- Clamps the outer race of a thin crossed roller bearing in an aluminium wrist housing. The race is split, so it must be squeezed evenly all round.
- Datum: the race's free face. The outer race covers 150 to 156 mm diameter there.
- The housing has an internal thread M158 × 1, from 2 to 10 mm in front of that face.
- The inner race, 146 mm in diameter, turns beside it. A flange of 145 mm turns inside the first 20 mm and must not touch.
- The wrist's tilting moment of about 210 N m pushes on one side of the race with some 1.4 kN.
- Sits in grease; must come out again for a bearing change.
- 400 needed each year.

A ring that screws into the housing presses on the whole race at once, which separate screws would not. It is turned from S355 tube, threaded M158 × 1 outside and blackened.

The bore is 149 mm. That covers the outer race fully, stays 1.5 mm off the turning inner race, and leaves 2 mm round the turning flange.

The width of 10 mm fills the housing's thread to its end. Eight turns engage, so 1.4 kN loads the thread by less than 1 MPa. Strength doesn't size this part; an even face and a good grip do.

Only 4.5 mm of radial thickness is left for a tool. Four 2 mm holes on a 153 mm circle take a pin spanner. They leave about 1 mm of steel on each side, enough to tighten a fine thread but not for rough use.

Nothing in the ring's shape stops it from working loose as the tilting moment changes sides. Three drops of low-strength thread locker, spread round the clean, dry thread before the grease goes in, hold it. Locker all round would grip too hard for the 2 mm holes to undo at a bearing change.

The model, in FreeCAD:

```python
"""Roll presser ring."""

import math
import FreeCAD as App
import Part
from FreeCAD import Vector

LEAD_IN = 0.5


def polar(radius, angle):
    return radius * math.cos(math.radians(angle)), radius * math.sin(math.radians(angle))


def bolt_circle(diameter, count, shift=0.5):
    return [polar(diameter / 2, 360 * (k + shift) / count) for k in range(count)]


bore, outside, width = 149, 158, 10

presser = Part.makeCylinder(outside / 2, width).cut(Part.makeCylinder(bore / 2, width))
rims = [e for e in presser.Edges if isinstance(e.Curve, Part.Circle)]
presser = presser.makeChamfer(LEAD_IN, rims)

spanner_holes = [Part.makeCylinder(2 / 2, width, Vector(x, y, 0)) for x, y in bolt_circle(bore + 4, 4)]

result = presser.cut(spanner_holes)
Part.show(result)
```
